- A robotic mower's front axle rocks on a lengthwise steel pin. This part holds one end of the pin and slides on an upright guide, so that the axle can drop 6 mm when the mower is lifted.
- Datum: the middle of the pin. The pin is 10 mm across and ends 27.5 mm from the datum. The axle's bushes end at 15 mm.
- The guide is a ground 10 mm shoulder, 39 mm from the datum. Sliding faces included, the part may reach from 10 mm below the pin's axis to 11 mm above it, where a rubber buffer takes the load.
- Load: 130 N upward in a bump. If the wheels jam, the motors also twist it about the cross axis with up to 8 N m.
- Never greased. 100,000 a year.

The part is a short arm between a pin and a slide, and the 8 N m twist matters more than the weight. It is die-cast in A380, and the two bores that must be square to each other are reamed in one jig.

The slide is a 19 mm barrel, 19 mm long, bored 12 mm for a flanged polymer bush from each end. The bushes need no grease, and their flanges fill the 21 mm allowed. Two bushes one above the other keep the block from tipping on its guide.

A 16 mm round arm reaches to 15.3 mm from the datum, which leaves the axle 0.3 mm of play at each end. The pin is bonded 12.2 mm deep in a 10.03 mm seat, so pin and blocks act as one beam. At the pin's end the arm alone carries 8 N m + 130 N × 11.5 mm = 9.5 N m, about 28 MPa. The barrel narrows 1.5° both ways from the pin's height, where the die parts.

The part in CadQuery (millimetres):

```python
"""Pivot block."""

import math
import cadquery as cq

WHEEL_R = 88
PIVOT_D, PIVOT_LENGTH, PIVOT_HALF, PIVOT_DROP, PIVOT_PLAY, BUFFER_T = 10, 55, 14, 6, 0.3, 3
GUIDE_Y = 39
GUIDE_D = 10
GUIDE_LENGTH = 30
GUIDE_SEAT = 72
BLOCK_D, BLOCK_FACE, BLOCK_SPAN = 19, PIVOT_HALF + 1 + PIVOT_PLAY, (GUIDE_SEAT + PIVOT_DROP + 1, GUIDE_SEAT + GUIDE_LENGTH - BUFFER_T - 1)


def tan(degrees):
    return math.tan(math.radians(degrees))


def turned(profile, plane="XY", origin=(0, 0, 0)):
    """A section of (r, z) corners, revolved about the plane's upright axis."""
    return cq.Workplane(plane, origin=origin).polyline(profile).close().revolve(360, (0, 0), (0, 1))


def block_core():
    """The cored start of the pin's seat."""
    r, end = (PIVOT_D - 0.8) / 2, PIVOT_LENGTH / 2 + 3.2
    return turned([(0, BLOCK_FACE), (r, BLOCK_FACE), (r - (end - BLOCK_FACE) * tan(1.5), end), (0, end)])


(low, high), face = (z - WHEEL_R for z in BLOCK_SPAN), BLOCK_FACE
r, end = (PIVOT_D + 0.03) / 2, PIVOT_LENGTH / 2

slide = turned(
    [
        (0, low),
        (BLOCK_D / 2 - abs(low) * tan(1.5), low),
        (BLOCK_D / 2, 0),
        (BLOCK_D / 2 - high * tan(1.5), high),
        (0, high),
    ],
    "XZ",
    (0, GUIDE_Y, 0),
)
boss = cq.Workplane("XZ", origin=(0, face, 0)).circle((PIVOT_D + 6) / 2).extrude(face - GUIDE_Y)
bore = cq.Workplane("XY", origin=(0, GUIDE_Y, low)).circle((GUIDE_D + 2) / 2).extrude(high - low)
seat = turned([(0, face), (r + 0.5, face), (r, face + 0.5), (r, end), (r - 1, end + 0.6), (0, end + 0.6)])

result = slide.union(boss).cut(block_core()).cut(bore).cut(seat)
```
